Visitors see this piece first: the front shell of a robotic left hand's white palm, 200 a year.

Datum is the underside of the wrist ring; x across, y to the back, z up.

- Wrist ring: a raised oblong, 52.6 x 32.6 mm, from z 16 to 18.
- Metal frame: front face at y 7. M2 screws come through it from behind at (±18.2, 86) and (0, 21.5).
- Back cover: meets this one at y 6. No light may show through.
- Thumb root: a rounded cover that swings 90° about an axis through (-19.5, -24, 47), leaning 24° forward. Its radius is 18.2 mm, and 31.2 mm on the thumb's side. Its foot is 8 mm below that point along the axis. The floor beneath it must pass the thumb's plug, 7.6 x 2.5 mm, and a turning stop that sweeps a radius of 13 mm.
- Motors: three, 12 mm thick and 33 mm long, lie close to the shell. Their centre lines run from (-4.1, -8.3, 36.5) to (28.9, -8.3, 36.5) for the thumb, from (-23.8, 2.8, 59) to (-19.8, 5.1, 26.3) for the index finger and from (-8.2, 2.8, 63.2) to (-7.1, 5.1, 30.3) for the middle finger.
- Thumb's gearbox: carries on the line of the thumb's motor to x -31.4, 11 x 10.8 mm in section, leaning 24° like the thumb's axis.
- The thumb's 1.1 mm lead must be held beside the root.

The palm may be 95 mm wide. It carries only the touch of hands.

This is a free-form shell with a deep socket, posts and a cable clip, all in one piece. At 200 a year a mould with the slides for that would never pay, so it is printed in PA12 powder, outer face down, and painted. The wall is 1.8 mm and the palm about 83 mm wide. Hollows give the motors and the gearbox 0.3 mm of room; they thin the wall to about 0.9 mm at the end of the thumb's motor, and the socket's lining to 0.7 mm beside the index finger's.

The thumb's socket follows the root cover's egg shape with a 0.6 mm gap and a 1 mm lining. A 33 mm opening in its floor clears the turning stop and lets the plug through.

Three posts, 5.6 mm thick, run back to the frame and hold M2 inserts, so no screw shows from the front. A thin lip reaches 1.5 mm past the seam behind the back cover's edge and closes it to light from z 17.5 up to the rim on each side. With a lip from z 26 to 82 only, the short ends of the seam would just butt together and light could show there: below z 26, and above z 82 for about 14 mm on the thumb's side and 8 mm on the other. The back cover has a rebate for the lip from z 26 to 82. Beyond it that cover's wall is full, so the lip steps in and passes 0.2 mm inside the wall.

Below the lip the wrist ring's raised oblong stands behind the seam. The lip's foot hangs 0.5 mm lower than the oblong's top, and far enough apart to pass its widest part when the cover goes on from the front. A ledge reaches 1 mm over the oblong's edge at the seam and stops the slanting view between the two. The foot is only about 0.6 mm thick at the seam and 0.2 mm at its back corner; the print may lose that corner, but the seam stays closed without it. The recess at the wrist has 0.2 mm of play a side.

The lead is pressed sideways into a slit sleeve on a small bracket. Its bell mouth keeps the lead from bending over an edge.

The model, in CadQuery:

```python
"""Palm cover."""

import math
import cadquery as cq

LEAD_IN = 0.3  # chamfer at the mouths of bores
PRINT_GAP = 0.2  # a side, between a print and its neighbour
PRINT_FIT = 0.3  # a side, where a painted print slides on or into its neighbour
WRIST_Z = 186
RING_TOP = (57, 37, 16)
RING_H = 16
REGISTER = (52.6, 32.6, 14.5)
DECK_Z = 18
MOTOR_D = 12
MOTOR_L = 33
NOSE_L = 3.5
BEARING_W = 3.5
RING_START = 3.7
RING_L = 3.5
RING_END = RING_START + RING_L
KNUCKLE_X, KNUCKLE_Z, FAN = (-29, -9.7, 9.7, 29), (101.5, 106, 104.5, 98.5), (-7, -2, 3, 8)
KNUCKLE_Y = 4.5
DRIVE_TILT, DRIVE_Y = 4, -4.7  # a finger's drive leans by this angle and passes in front of its knuckle
BLOCK_L = 42.6
PALM_ROWS = ((15, -28.3, 28.3, -18.3, 18.4, 3), (24, -33.3, 33.3, -18.8, 20.6, 3.1), (37, -37.7, 37.7, -18.5, 22, 3.5), (55, -40, 40, -16.5, 22, 3.6),
             (80, -41, 41, -14.2, 21.6, 3.5), (112, -41.3, 41.3, -11.5, 19.5, 3.3))
PALM_WALL, SEAM_Y, LIP_W, LIP_Z = 1.8, 6, 1.5, (26, 82)  # seam and lip, and where the back cover is rebated for it
LIP_FOOT, LIP_END_T, LIP_LEDGE = 17.5, 1, (26.1, 2.8, 1.7)  # the lip's lower end; its thickness beyond the rebate; its ledges over the wrist ring's oblong: from the middle, across, high
RIM, RIM_Y, RIM_SLOPE = ((-46, 90.6), (-29, 94.2), (-9.7, 98.6), (9.7, 97), (29, 90.6), (46, 84)), -12, 14
MOUND_ROWS = ((-33, -2, 12, -0.5, 10, 2.2), (-28, -8, 16, -6, 13, 2.2), (-22, -13.5, 19, -10.8, 16, 2.2), (-15, -19, 20.5, -15.3, 18, 2.2), (-7, -22.5, 20.5, -19, 19, 2.2))
RIDGE_AT, RIDGE = (-15, -9, 49), (25, 14, 28)  # the swell round the thumb's root: half axes
SHELL_SCREWS = ((-18.2, 86), (18.2, 86), (0, 21.5))
POST_D = 5.6
FRAME_FRONT = 7
ROOT_AT, ROOT_TILT = (-19.5, -24, 47), 24
ROOT_R = 18.2
ROOT_L = 31.2
ROOT_FOOT = -8
EGG = (2, 3.3, 0)  # round towards the palm, fuller towards the thumb
ROOT_GAP, LINING, LINING_BORE = 0.6, 1, 33  # the root's socket in the palm
ROOT_SEAT = ROOT_FOOT - 0.5
MODULE = 0.5
WHEEL_TEETH = 28
WORM_PITCH_D = 6.2
WORM_SPAN = 9.4
WORM_Z = -16
WORM_Y = (WHEEL_TEETH * MODULE + WORM_PITCH_D) / 2
WORM_MIDDLE = RING_END + BEARING_W + WORM_SPAN / 2
GEARBOX_H, GEARBOX_R, GEARBOX_END = 10.8, 5.5, NOSE_L - WORM_MIDDLE
THUMB_LEAD_D, LEAD_CLIP, CLIP_BRACKET = 1.1, (3, 2.5, 0.8), (54, 12.8, 2.5)  # its clip: across, long, slit; the clip's bracket: angle, inner radius, width


def turn(axis, angle):
    return cq.Location((0, 0, 0), axis, angle)


def inset(outline, by):
    wide, deep, radius = outline
    return wide - 2 * by, deep - 2 * by, radius - by


def round_body(*steps):
    """A solid turned about Z through (diameter, z) points."""
    points = [(0, steps[0][1]), *[(d / 2, z) for d, z in steps], (0, steps[-1][1])]
    return cq.Workplane("XZ").polyline(points).close().revolve(360, (0, 0, 0), (0, 1, 0))


def clipped(cover, place):
    """The cover with a slit sleeve that grips the thumb's lead. A bell mouth lets the lead out towards its loop."""
    (outside, long, slit), bore = LEAD_CLIP, THUMB_LEAD_D
    sleeve = cq.Workplane(cq.Plane(place)).circle(outside / 2).extrude(long)
    mouth = round_body((outside, -long), (bore + 2 * LEAD_IN, 0), (bore, 2 * LEAD_IN), (bore, long), (bore + 2 * LEAD_IN, long + 1))
    gap = cq.Workplane(cq.Plane(place)).box(slit, outside / 2, long, centered=(True, False, False))
    return cover.union(sleeve).cut(cq.Workplane(obj=mouth.val().moved(place))).cut(gap)


def section(z, x0, x1, y0, y1, n_front, n_back, mid):
    """One outline of a skin: two halves of a superellipse that meet at y = mid."""
    x, half, edges = (x0 + x1) / 2, (x1 - x0) / 2, []
    for reach, power in ((y0 - mid, n_front), (y1 - mid, n_back)):
        turns = [k * math.pi / 200 for k in range(201)]
        fine = [cq.Vector(x + half * math.copysign(abs(math.cos(t)) ** (2 / power), math.cos(t)), mid + reach * round(math.sin(t), 9) ** (2 / power), z) for t in turns]
        run = [0]
        for a, b in zip(fine, fine[1:]):
            run.append(run[-1] + (b - a).Length)
        points = [fine[0]]
        for k in range(1, 12):
            s = run[-1] * k / 12
            i = sum(r <= s for r in run) - 1
            points.append(fine[i] + (fine[i + 1] - fine[i]) * ((s - run[i]) / (run[i + 1] - run[i])))
        points.append(fine[-1])
        ways = [cq.Vector(0, math.copysign(run[-1] / 12, way * reach), 0) for way in (1, -1)]
        edges.append(cq.Edge.makeSpline(points, tangents=ways, parameters=list(range(13)), scale=False))
    return cq.Wire.assembleEdges(edges)


def evened(rows, count):
    """Rows at even steps, on curves that pass through the given ones and never overshoot them."""
    steps = [math.hypot(b[0] - a[0], max(abs(v - u) for u, v in zip(a[1:5], b[1:5]))) for a, b in zip(rows, rows[1:])]
    rates = [[(v - u) / h for u, v in zip(a, b)] for a, b, h in zip(rows, rows[1:], steps)]
    slopes = [rates[0], *([2 * p * q / (p + q) if p * q > 0 else 0 for p, q in zip(a, b)] for a, b in zip(rates, rates[1:])), rates[-1]]
    for i in range(count):
        s, k = i * sum(steps) / (count - 1), 0
        while k < len(steps) - 1 and s > steps[k]:
            s, k = s - steps[k], k + 1
        t, h = s / steps[k], steps[k]
        yield [(1 + 2 * t) * (1 - t) ** 2 * a + t * (1 - t) ** 2 * h * p + t * t * (3 - 2 * t) * b + t * t * (t - 1) * h * q
               for a, b, p, q in zip(rows[k], rows[k + 1], slopes[k], slopes[k + 1])]


def skin(rows, wall=0):
    """A smooth solid along Z through rows, or the room that lies a wall's thickness inside it."""
    rows = [(*r[:5], r[5], r[5], (r[3] + r[4]) / 2) for r in rows]
    near = [(rows[max(k - 1, 0)], rows[min(k + 1, len(rows) - 1)]) for k in range(len(rows))]
    rows = [(r[0], *(r[i] + wall * math.hypot(1, (b[i] - a[i]) / (b[0] - a[0])) * (1 if i % 2 else -1) for i in range(1, 5)), *r[5:]) for r, (a, b) in zip(rows, near)]
    return cq.Solid.makeLoft([section(*r) for r in evened(rows, 12)])


MODULES = [cq.Location((x, KNUCKLE_Y, z), (0, 1, 0), fan) for x, z, fan in zip(KNUCKLE_X, KNUCKLE_Z, FAN)]  # in the hand
ROOT = cq.Location(ROOT_AT, (1, 0, 0), ROOT_TILT)  # in the hand
CRADLE = turn((1, 0, 0), -DRIVE_TILT)  # in a knuckle block
FINGER_DRIVE = cq.Location((0, DRIVE_Y, -BLOCK_L))  # in a knuckle block; a drive's Y is the side of its set screw
WORM_DRIVE = cq.Location((WORM_MIDDLE, WORM_Y, WORM_Z), (0, 1, 0), 90) * turn((1, 0, 0), 180)  # in the gearbox
ROOT_CLIP_AT = (9.3, 10.3, -5)
ROOT_CLIP = cq.Location(ROOT_CLIP_AT) * turn((1, 0, 0), 172) * turn((0, 1, 0), 25) * turn((0, 0, 1), 40)  # in the gearbox


def palm_limits(y0, y1):
    """The slice of the hand between two depths, from the wrist ring up to the rim that follows the knuckles."""
    outline = (
        cq.Workplane("XZ", origin=(0, RIM_Y, 0))
        .spline(RIM)
        .lineTo(RIM[-1][0], 0)
        .lineTo(RIM[0][0], 0)
        .close()
        .val()
    )
    face = cq.Face.makeFromWires(outline)
    way = cq.Vector(0, 1, math.tan(math.radians(RIM_SLOPE))) * RING_TOP[0]
    return (
        cq.Workplane(obj=cq.Solid.extrudeLinear(face, way))
        .union(cq.Workplane(obj=cq.Solid.extrudeLinear(face, way * -1)))
        .intersect(cq.Workplane(origin=(0, y0, RING_H)).box(WRIST_Z, y1 - y0, WRIST_Z, centered=(True, False, False)))
    )


def seam_band(y0, y1, more=0):
    return cq.Workplane(origin=(0, y0, LIP_Z[0] - more)).box(WRIST_Z, y1 - y0, LIP_Z[1] - LIP_Z[0] + 2 * more, centered=(True, False, False))


def register_room():
    wide, deep, radius = inset(REGISTER, -PRINT_GAP)
    return cq.Workplane().box(wide, deep, DECK_Z + PRINT_GAP, centered=(True, True, False)).edges("|Z").fillet(radius)


def root_socket(gap, floor):
    """The room of the thumb's root cover at its side stop, grown by a gap."""
    r = ROOT_R + gap
    outline = section(floor, -r, r, -r, ROOT_L + gap, *EGG)
    socket = cq.Solid.extrudeLinear(outline, [], cq.Vector(0, 0, 2 * ROOT_L))
    return cq.Workplane(obj=socket.moved(ROOT * turn((0, 0, 1), 90)))


def at_screws(d, length):
    """Rods at the shell's screws, from the frame towards the front."""
    return cq.Workplane("XZ", origin=(0, FRAME_FRONT, 0)).pushPoints(SHELL_SCREWS).circle(d / 2).extrude(length)


angle, inner, wide = CLIP_BRACKET
rebate = skin(PALM_ROWS, PALM_WALL + PRINT_GAP)

room = (
    cq.Workplane(obj=skin(PALM_ROWS, PALM_WALL))
    .union(cq.Workplane(obj=skin(MOUND_ROWS[1:], PALM_WALL).moved(ROOT)))
    .cut(root_socket(ROOT_GAP + LINING, ROOT_SEAT - LINING))
    .cut(at_screws(POST_D, RING_TOP[1]))  # posts that bear on the frame
)

swell = (
    cq.Workplane()
    .sphere(1)
    .rotate((0, 0, 0), (0, 0, 1), 90)
    .val()
    .transformGeometry(cq.Matrix([[RIDGE[0], 0, 0, 0], [0, RIDGE[1], 0, 0], [0, 0, RIDGE[2], 0]]))
)

# the back cover's wall below and above its rebate, with a gap
full_wall = seam_band(SEAM_Y, RING_TOP[1], WRIST_Z).cut(seam_band(0, WRIST_Z)).cut(cq.Workplane(obj=rebate))

lip = (
    cq.Workplane(obj=skin(PALM_ROWS, PALM_WALL / 2 + PRINT_GAP / 2))
    .intersect(cq.Workplane(origin=(0, SEAM_Y - LIP_W, LIP_FOOT)).box(WRIST_Z, 2 * LIP_W, WRIST_Z, centered=(True, False, False)))
    .cut(cq.Workplane(obj=rebate).intersect(seam_band(0, WRIST_Z, -LIP_W)))  # thin in the rebate
    .cut(cq.Workplane(obj=skin(PALM_ROWS, PALM_WALL + PRINT_GAP + LIP_END_T)))
)
for side in (-1, 1):
    lip = lip.union(
        cq.Workplane(origin=(side * LIP_LEDGE[0], SEAM_Y, LIP_FOOT)).box(LIP_LEDGE[1], 2 * LIP_W, LIP_LEDGE[2], centered=(True, True, False))
    )
# the oblong's way, at its full width, as the cover goes on from the front
lip = lip.cut(cq.Workplane().box(REGISTER[0] + 2 * PRINT_GAP, WRIST_Z, DECK_Z + PRINT_GAP, centered=(True, True, False)))
lip = lip.cut(full_wall)

seat = cq.Plane(ROOT * cq.Location((0, 0, ROOT_SEAT)))
cover = (
    cq.Workplane(obj=skin(PALM_ROWS).fuse(skin(MOUND_ROWS).moved(ROOT), swell.moved(cq.Location(RIDGE_AT))))
    .cut(root_socket(ROOT_GAP, ROOT_SEAT))
    # the mound ends flat in front of the socket
    .cut(cq.Workplane(seat).center(0, -ROOT_L / 2).box(2 * ROOT_L, ROOT_L, ROOT_R, centered=(True, True, False)))
    .cut(cq.Workplane(seat).circle(LINING_BORE / 2).extrude(3 * LINING / 2, both=True))
    .cut(room)
)
for drive in (ROOT * WORM_DRIVE, *[module * CRADLE.inverse * FINGER_DRIVE for module in MODULES[:2]]):  # where the wall comes near a motor
    cover = cover.cut(cq.Workplane(cq.Plane(drive)).circle(MOTOR_D / 2 + PRINT_FIT).extrude(-(MOTOR_L + PRINT_FIT)))
gearbox = cq.Plane(ROOT * cq.Location((GEARBOX_END - PRINT_FIT, WORM_Y, WORM_Z)))  # and the gearbox's corner
cover = (
    cover.cut(cq.Workplane(gearbox).box(GEARBOX_R, 2 * (GEARBOX_R + PRINT_FIT), GEARBOX_H + 2 * PRINT_FIT, centered=(False, True, True)))
    .cut(register_room())
    .intersect(seam_band(-RING_TOP[0], SEAM_Y, WRIST_Z))  # all that lies in front of the seam
    .union(lip)
    .intersect(palm_limits(-RING_TOP[0], RING_TOP[1]))  # the rim cuts shell and lip alike
    .union(at_screws(POST_D, FRAME_FRONT - SEAM_Y))
    .cut(at_screws(3, 6))
)
# bracket for the lead's clip, where the thumb's turning parts never come
bracket = cq.Plane(ROOT * turn((0, 0, 1), angle) * cq.Location((inner, 0, ROOT_SEAT - LINING)))
cover = (
    cover.union(cq.Workplane(bracket).box(ROOT_R - inner, wide, LINING, centered=(False, True, False)))
    .union(cq.Workplane(bracket).box(wide, wide, ROOT_CLIP_AT[2] - ROOT_SEAT, centered=(False, True, False)))
)

result = clipped(cover, ROOT * ROOT_CLIP)
```
